This wheel guides the front of a pool cleaner's rubber track on a fixed 9.92 mm axle, at 24 rpm in pool water, under 28 N of track tension. Measured from the robot's centre plane, the frame ends at 139.7 mm and the axle's clip sits at 182.3 mm, with room for two flanged bushes (10 × 12 × 10 mm, flange 1 mm); the track lies from 160 to 191 mm, its 6 mm band has a middle radius of 59 mm, and its teeth are 2.5 mm high, 3.6 mm wide at the root and 7.7 mm apart. A cover disc lies at 192 mm, with three hooks 22.5 mm from the axle that catch at 175.9 mm, and on one side of the robot a gear from 141.1 to 149 mm, with a 16.35 mm bore and three 1.95 mm keyways, takes 0.24 N m; 40,000 wheels a year.

The band's middle radius gives the drum: 59 − 3 = 56 mm. Around it, 2π × 59 / 7.7 makes 48 grooves. They are 4 mm wide and 2.7 mm deep, a little larger than the track's teeth.

Acetal is moulded with the grooves along the axis, so the cavity draws off them without slides. A flange 4 mm high, 0.5 mm from the track's edge, stops the track from walking inward.

The hub runs from 141 to 181 mm and takes a bush at each end. The track's middle, at 175.5 mm, falls between the bushes' middles at 145 and 177 mm, so the pull doesn't tip the wheel. The web, 2.5 mm thick, stands at 176 mm, where the hooks catch behind it. It has three slots for them and six drain holes.

Three keys on the inner hub drive the gear, and both sides use the same wheel. The drum is thinnest under the grooves, about 1.2 mm.

CAD program (CadQuery, mm):

```python
"""Front wheel."""

import math
import cadquery as cq

WALL = 2.5
DRAFT = 0.6
LEAD_IN = 0.4
LAND = 7
CORNER_R = 1
FRONT_Z = 68
FRONT_LIFT = 1
TRACK_BAND = 6
TREAD_HIGH = 5
FRONT_R = FRONT_Z - FRONT_LIFT - TRACK_BAND - TREAD_HIGH
FRONT_GROOVES = 48
GROOVE_DEEP = 2.7
GROOVE_MOUTH = 4
GROOVE_FLOOR = 2.3
FLANGE_IN, FLANGE_OUT, FLANGE_HIGH, DRUM_WALL, WEB_AT = 157, 159.5, 4, 4.2, 176
HUB_IN, HUB_OUT, HUB_D, KEY_R, KEY_WIDE = 141, 181, 16, 10.3, 2.4
DISC_IN = 192
FRONT_DISC = dict(d=120, rings=((18, 9), (35, 7.5), (49, 5)), turn=9)  # rings of six holes: radius, diameter
HOOK_THICK = 1.6
ROLLER_GEARS_IN = 141
FACE = 8
WHEEL_BUSH = (10, 12, 10, 18)


def lean(height, angle=DRAFT):
    return abs(height) * math.tan(math.radians(angle))


def polar(r, angle):
    return r * math.cos(math.radians(angle)), r * math.sin(math.radians(angle))


def post(d, root, tip):
    """A drafted boss or cored hole about z: d across at its tip, wider at its root."""
    cone = cq.Solid.makeCone(d / 2 + lean(tip - root), d / 2, abs(tip - root), cq.Vector(0, 0, root), cq.Vector(0, 0, math.copysign(1, tip - root)))
    return cq.Workplane(obj=cone)


def spokes(count, r0, r1, thick, root, tip, turn=0):
    """Drafted ribs along z: these sizes at their tip, wider at their root."""
    length, grow = r1 - r0, 2 * lean(tip - root)
    spoke = (
        cq.Workplane("XY", origin=(0, 0, root))
        .rect(length + grow, thick + grow)
        .workplane(offset=tip - root)
        .rect(length, thick)
        .loft(ruled=True)
        .val()
    )
    return cq.Workplane("XY").polarArray((r0 + r1) / 2, turn, 360, count).eachpoint(lambda loc: spoke.moved(loc))


def seat(mouth, end, d):
    """A seat with a lead-in at its open end. It is true to size over a land, and drafted from there outward."""
    way = math.copysign(1, end - mouth)
    flare = lean(abs(end - mouth) - LEAD_IN - LAND)
    return (
        cq.Workplane("XZ")
        .polyline([
            (0, mouth),
            (d / 2 + LEAD_IN + flare, mouth),
            (d / 2 + flare, mouth + way * LEAD_IN),
            (d / 2, end - way * LAND),
            (d / 2, end),
            (0, end),
        ])
        .close()
        .revolve(360, (0, 0, 0), (0, 1, 0))
    )


def pocket(d, mouth, floor):
    """A drafted round pocket about z, with a rounded floor."""
    return post(d, mouth, floor).edges(cq.selectors.RadiusNthSelector(0)).fillet(CORNER_R)


def drum_outline(r, grooves, z):
    """The grooved drum at z; it tapers away from its flange."""
    shrink, edges = lean(z - FLANGE_OUT), []

    def point(radius, k, width):
        return cq.Vector(*polar(radius - shrink, 180 + 360 * k / grooves + math.degrees((width / 2 + math.copysign(shrink, width) * 0.75) / radius)), z)

    for k in range(grooves):
        groove = [point(r, k, -GROOVE_MOUTH), point(r - GROOVE_DEEP, k, -GROOVE_FLOOR), point(r - GROOVE_DEEP, k, GROOVE_FLOOR), point(r, k, GROOVE_MOUTH)]
        edges += [cq.Edge.makeLine(a, b) for a, b in zip(groove, groove[1:])]
        middle = cq.Vector(*polar(r - shrink, 180 + 360 * (k + 0.5) / grooves), z)
        edges.append(cq.Edge.makeThreePointArc(groove[3], middle, point(r, k + 1, -GROOVE_MOUTH)))
    return cq.Wire.assembleEdges(edges)


r = FRONT_R
grooves = FRONT_GROOVES
disc = FRONT_DISC

inner, hub, face, hole = r - DRUM_WALL, HUB_D / 2, WEB_AT + WALL, disc["rings"][0][1] / 2

drum = cq.Workplane(obj=cq.Solid.makeLoft([drum_outline(r, grooves, z) for z in (FLANGE_OUT, DISC_IN)], True))
flange = cq.Workplane("XY", origin=(0, 0, FLANGE_IN)).circle(r + FLANGE_HIGH).extrude(FLANGE_OUT - FLANGE_IN)
drum = (
    drum.union(flange)
    .cut(pocket(2 * inner, FLANGE_IN, WEB_AT))
    .cut(pocket(2 * inner - 0.4, DISC_IN, face))
    .union(post(HUB_D, WEB_AT, HUB_IN))
    .union(post(HUB_D + 0.6, face, HUB_OUT))
)

# the root of the hub, on the inner side of the web
drum = drum.edges(
    cq.selectors.BoxSelector((-hub - 2, -hub - 2, WEB_AT - 0.1), (hub + 2, hub + 2, WEB_AT + 0.1), boundingbox=True)
).fillet(CORNER_R)

drum = (
    drum.union(spokes(6, hub - 1, inner + 0.5, 1.6, face, HUB_OUT, disc["turn"]))
    .union(spokes(3, hub - 1, KEY_R + 2.5, KEY_WIDE - 0.4, WEB_AT, ROLLER_GEARS_IN + FACE + 0.3, disc["turn"] + 90))
    # keys for the gear that drives the roller
    .union(spokes(3, hub - 1, KEY_R, KEY_WIDE - 0.6, ROLLER_GEARS_IN + FACE + 1, HUB_IN, disc["turn"] + 90))
    .cut(seat(HUB_IN, HUB_IN + 10, WHEEL_BUSH[1]))
    .cut(seat(HUB_OUT, HUB_OUT - 10, WHEEL_BUSH[1]))
    .cut(post(WHEEL_BUSH[0] + 1, HUB_IN + 10, HUB_OUT - 10))
)

# Three of the disc's inner holes have a snap hook on their outer side.
hook_slot = (
    cq.Workplane("XZ")
    .polyline([(hole - 0.25, WEB_AT), (hole + HOOK_THICK + 1.4, WEB_AT), (hole + HOOK_THICK + 1.4, face), (hole - 0.25, face)])
    .close()
    .revolve(100, (0, 0, 0), (0, 1, 0))
    .rotate((0, 0, 0), (0, 0, 1), -50)
    .val()
)
drum = drum.cut(
    cq.Workplane("XY")
    .polarArray(disc["rings"][0][0], disc["turn"] + 30, 360, 3)
    .eachpoint(lambda loc: hook_slot.moved(loc))
)

# drains
drum = drum.cut(
    cq.Workplane("XY", origin=(0, 0, WEB_AT))
    .polarArray(disc["rings"][1][0], disc["turn"] + 30, 360, 6)
    .circle(disc["rings"][1][1] / 2 + 1)
    .extrude(WALL)
)

result = drum
```
